- Closes the box that holds a rotorcraft's fuses and power board. Crews take it off with the box in place.
- Datum: the outer face of the box's back, and the middle of the box.
- The tray below has two tall ends, with outer faces 146 mm apart and upper edges at 78.3 mm.
- Along each side the tray has a lip that reaches 45 mm high; the lips' outer faces are 177 mm apart.
- Each lip has two captive M4 nuts, 35 mm above the datum and 48 mm to either side of the middle.
- Leads pass through the ends, so those must stay uncovered.
- The starter's negative lead, 8 mm thick, crosses over the box; its underside is 128 mm above the datum.
- Inside a vented body, with vibration. Three a year.

Only the top and two sides are open, so the lid is a plain U: two bends and no corners to weld. I cut it from 1.52 mm 5052-H32, which bends to a 1.6 mm inside radius without cracking. At three a year a laser and a press brake need no tooling.

It is 146 mm long, flush with the tray's ends, and 180 mm wide outside, so its inner faces lie against the lips. The top's outer face is at 80 mm, which leaves 0.2 mm over the ends; the screws then never have to pull down a lid that sits too high. The sides come down to 25 mm and overlap the lips by 20 mm, with the four 4.5 mm screw holes in the middle of that overlap. No lead passes through the lid, but it doesn't lift straight off: its sides must rise 53 mm to clear the tray's ends, and the starter's negative lead crosses 48 mm above the top. Crews must untie that lead and move it aside first.

CAD program (CadQuery, mm):

```python
"""Power box lid."""

import cadquery as cq

BOX_T, BOX_BEND, BOX_LAP = 1.52, 1.6, 20
POWER_BOX = (146, 180, 80, 25)
POWER_BOX_SCREWS = 2
CLEAR = {3: 3.4, 4: 4.5, 5: 5.5, 6: 6.6, 8: 9, 10: 11}


def bent_block(length, width, height, radius):
    """A block on the lid's lower edge, with its two long top edges rounded."""
    return (
        cq.Workplane("XY", origin=(0, 0, POWER_BOX[3]))
        .box(length, width, height, centered=(True, True, False))
        .edges("|X and >Z")
        .fillet(radius)
    )


size = POWER_BOX
screws = POWER_BOX_SCREWS

height = size[2] - size[3]
pitch = (size[0] - 50) / (screws - 1)

lid = bent_block(size[0], size[1], height, BOX_BEND + BOX_T).cut(
    bent_block(size[0], size[1] - 2 * BOX_T, height - BOX_T, BOX_BEND)
)

box_screws = (
    cq.Workplane("XZ", origin=(0, 0, size[3] + BOX_LAP / 2))
    .rarray(pitch, 1, screws, 1)
    .circle(CLEAR[4] / 2)
    .extrude(size[1], both=True)
)

result = lid.cut(box_screws)
```
